A stepper motor with 1.8° steps has four toothed steel cups on its shaft, each 5.6 mm long and built from these sheets, 192,000 of them a year. The stator's bore is 16 mm, its teeth stand at 7.2° pitch with gaps 0.63 mm wide, and the rotor must run 0.07 mm from it. The shaft is 9 mm across, with one keyway 1.6 mm wide whose floor lies 4.02 mm from the axis. Ring magnets of 15.2 mm outside diameter separate the outer cups from the inner two, and the teeth of the outer cups must stand half a pitch off those of the inner ones. All are bonded to the shaft with epoxy.

Fifty teeth match the stator's 7.2° pitch and give 360 / (4 × 50) = 1.8° a step. The sheet is M270-35A electrical steel, 0.35 mm thick, so sixteen make a cup; at this volume it is stamped.

One die serves all four cups. The tooth pattern lies a quarter pitch, 1.8°, off the key, so a cup turned over moves its teeth by 3.6°, which is half a pitch. A 0.8 mm hole, 30° from the key, shows which way up a sheet lies.

The finished diameter is 15.86 mm. It is stamped 0.05 mm a side larger and ground on the built rotor, which removes the run-out of 64 separate sheets. The gaps are 0.63 mm at the mouth, like the stator's, and 0.5 deep. The bore leaves 0.02 mm for glue, and the key 0.01 a flank.

The part in build123d (millimetres):

```python
"""Rotor lamination. The teeth lie a quarter pitch off the key, so a cup turned over stands half a pitch off."""

import math
from build123d import *

SHEET = 0.35
BORE_D = 16
TEETH = 50
GAP_MOUTH, GAP_FLOOR, GAP_DEPTH = 0.63, 0.48, 0.5  # between two teeth, on stator and rotor
AIR_GAP = 0.07
ROTOR_D = BORE_D - 2 * AIR_GAP
SHELL_D = 9
KEYWAY_W = 1.6
KEYWAY_FLOOR = 4.02
KEY_PLAY = 0.01  # a flank: a cup can turn 0.13 degrees of its tooth pitch of 7.2
MARK_D, MARK_R, MARK_TURN = 0.8, 6, 30  # a hole beside the key shows which way up a cup lies
BOND = 0.02  # glue line under the cups
FROM_LEFT = (Align.MIN, Align.CENTER)


def polar(radius, degrees):
    return radius * math.cos(math.radians(degrees)), radius * math.sin(math.radians(degrees))


def tooth_gap(way):
    """The gap between two teeth, cut from the air gap outward (1) or inward (-1)."""
    side = [(-way * 0.1, GAP_MOUTH / 2 + 0.1 * (GAP_MOUTH - GAP_FLOOR) / 2 / GAP_DEPTH), (way * GAP_DEPTH, GAP_FLOOR / 2)]
    return [*side, *[(x, -y) for x, y in reversed(side)]][::-way]


def shell_section(play=0.0, key_play=0.0):
    with BuildSketch() as section:
        Circle(SHELL_D / 2 + play)
        with Locations((KEYWAY_FLOOR + play, 0)):
            Rectangle(SHELL_D, KEYWAY_W - 2 * key_play, align=FROM_LEFT, mode=Mode.SUBTRACT)
    return section.sketch


def rotor_outline(diameter=ROTOR_D):
    with BuildSketch() as outline:
        Circle(diameter / 2)
        with PolarLocations(ROTOR_D / 2, TEETH, 90 / TEETH):
            Polygon(*tooth_gap(-1), align=None, mode=Mode.SUBTRACT)
    return outline.sketch


# The teeth are ground on the built rotor, which turns on its journals
with BuildPart() as sheet:
    with BuildSketch():
        add(rotor_outline())
        add(shell_section(BOND, KEY_PLAY), mode=Mode.SUBTRACT)
        with Locations(polar(MARK_R, MARK_TURN)):
            Circle(MARK_D / 2, mode=Mode.SUBTRACT)
    extrude(amount=SHEET)

result = sheet.part
```
